A robot's floating bumper has to come forward again after each knock. One spring in the middle does about half of this. Origin: midway between two screw bosses, on their top face; x across, y forward, z up.

- Bosses: at x = ±6, 4.8 mm in diameter, for 2.2 mm screws from above.
- Bumper: its inner face is an arc of 171.3 mm radius about a point 151 mm behind the origin. It moves straight back 4 mm.
- Fence behind the spring: outer radius 158.5 mm about the same point, up to z = +3, but only up to z = -8 within x = ±23.5.
- Cradles of two coil springs, beside the bosses: x = ±11.5 to ±20.5, y = -6 to +5, up to z = +11.
- Sensors fill the space below z = -13.
- Force on the bumper: just touching at rest, 3 to 7 N at full travel, evenly left and right.
- A million knocks, indoors, sometimes damp.
- Quantity: 300,000 a year.

The force is small and the stroke long for the space, so two slender arms suit it. I stamp them in one strip of 301 spring steel, 0.6 mm thick, which needs no plating against damp.

The arms are 7 mm wide and reach 62.7 mm to each side, in front of the fence. A tab 20 mm wide rises from the middle, passes over the lowered fence and folds back under both screws. Two screws keep the arms level.

Each arm is free over 51.2 mm, from the tab to where its curled end touches the bumper. Its rate is 3 x 190,000 x 0.126 / 51.2³ = 0.54 N/mm. The tips start about 0.3 mm pressed, so at 4.3 mm they give 2.3 N each, 4.6 N together.

The stress at the arm's root is 2.3 x 51.2 / 0.42 = 280 MPa, low for this steel over a million strokes. But if the tab met each arm in a sharp inner corner, a crack would start there. So both corners have a radius of 0.8 mm; it fits below the bend, which starts 0.9 mm above the arms. A local peak of 1.5 times, 420 MPa, still suits hard strip. The tab's inside bend radius is 3.6 mm, six times the thickness, so hard strip can be bent without cracking.

Cut square, the arms' ends would bear on the bumper with a sharp edge: its face slopes 21° there, the arm 7° at most. Over a million knocks that edge would scrape the face. So each end curls back through 45°, starting at x = ±59.7, with an inside radius of 3.6 mm, and the smooth outside of the curl bears.

The model, in FreeCAD:

```python
"""Bumper leaf spring, drawn about the robot's origin: the brief's origin is at (0, 151, 49) here."""

import math
import FreeCAD as App
import Part
from FreeCAD import Vector

SMALL_CLEAR = 2.6
LEAF_T, LEAF_W, LEAF_HALF, LEAF_Y, LEAF_Z, LEAF_BEND = 0.6, 7, 59.7, 160, 37.5, 3.6  # the arms are straight up to LEAF_HALF
LEAF_CURL, LEAF_CORNER = 45, 0.8  # the angle of the arms' curled ends, and the radius between tab and arms
LEAF_TAB, LEAF_TAB_Z, LEAF_SCREWS = (20, 147), 49, ((-6, 151), (6, 151))  # width and end


def polar(r, angle, about=(0, 0)):
    return about[0] + r * math.cos(math.radians(angle)), about[1] + r * math.sin(math.radians(angle))


def make_bumper_leaf():
    """Two arms whose curled ends bear on the bumper, and a tab folded back under two screws."""
    t, r, y, z = LEAF_T, LEAF_BEND, LEAF_Y, LEAF_TAB_Z
    bend, (wide, end) = (y - r, z - r), LEAF_TAB
    top = LEAF_Z + LEAF_W

    def on_curl(s, radius, angle):
        return Vector(*polar(radius, 90 - s * angle, (s * LEAF_HALF, y - r)), LEAF_Z)

    def curl(s, radius):
        return Part.Arc(*[on_curl(s, radius, a) for a in (0, LEAF_CURL / 2, LEAF_CURL)]).toShape()

    arms = Part.Wire([
        curl(-1, r + t),
        Part.makeLine(on_curl(-1, r + t, 0), on_curl(1, r + t, 0)),
        curl(1, r + t),
        Part.makeLine(on_curl(1, r + t, LEAF_CURL), on_curl(1, r, LEAF_CURL)),
        curl(1, r),
        Part.makeLine(on_curl(1, r, 0), on_curl(-1, r, 0)),
        curl(-1, r),
        Part.makeLine(on_curl(-1, r, LEAF_CURL), on_curl(-1, r + t, LEAF_CURL)),
    ])
    leaf = Part.Face(arms).extrude(Vector(0, 0, LEAF_W))

    def at(v, w):
        return Vector(-wide / 2, v, w)

    tab = Part.Wire([
        Part.makeLine(at(y, LEAF_Z), at(y + t, LEAF_Z)),
        Part.makeLine(at(y + t, LEAF_Z), at(y + t, z - r)),
        Part.Arc(at(y + t, z - r), at(*polar(r + t, 45, bend)), at(y - r, z + t)).toShape(),
        Part.makeLine(at(y - r, z + t), at(end, z + t)),
        Part.makeLine(at(end, z + t), at(end, z)),
        Part.makeLine(at(end, z), at(y - r, z)),
        Part.Arc(at(y - r, z), at(*polar(r, 45, bend)), at(y, z - r)).toShape(),
        Part.makeLine(at(y, z - r), at(y, LEAF_Z)),
    ])
    leaf = leaf.fuse(Part.Face(tab).extrude(Vector(wide, 0, 0))).removeSplitter()

    # the inner corners between tab and arms
    corners = [e for e in leaf.Edges
               if abs(e.CenterOfMass.z - top) < 0.01
               and abs(abs(e.CenterOfMass.x) - wide / 2) < 0.01
               and e.BoundBox.XLength < 0.01 and e.BoundBox.ZLength < 0.01]
    leaf = leaf.makeFillet(LEAF_CORNER, corners)

    for u, v in LEAF_SCREWS:
        leaf = leaf.cut(Part.makeCylinder(SMALL_CLEAR / 2, t, Vector(u, v, z)))
    return leaf


result = make_bumper_leaf()
Part.show(result)
```
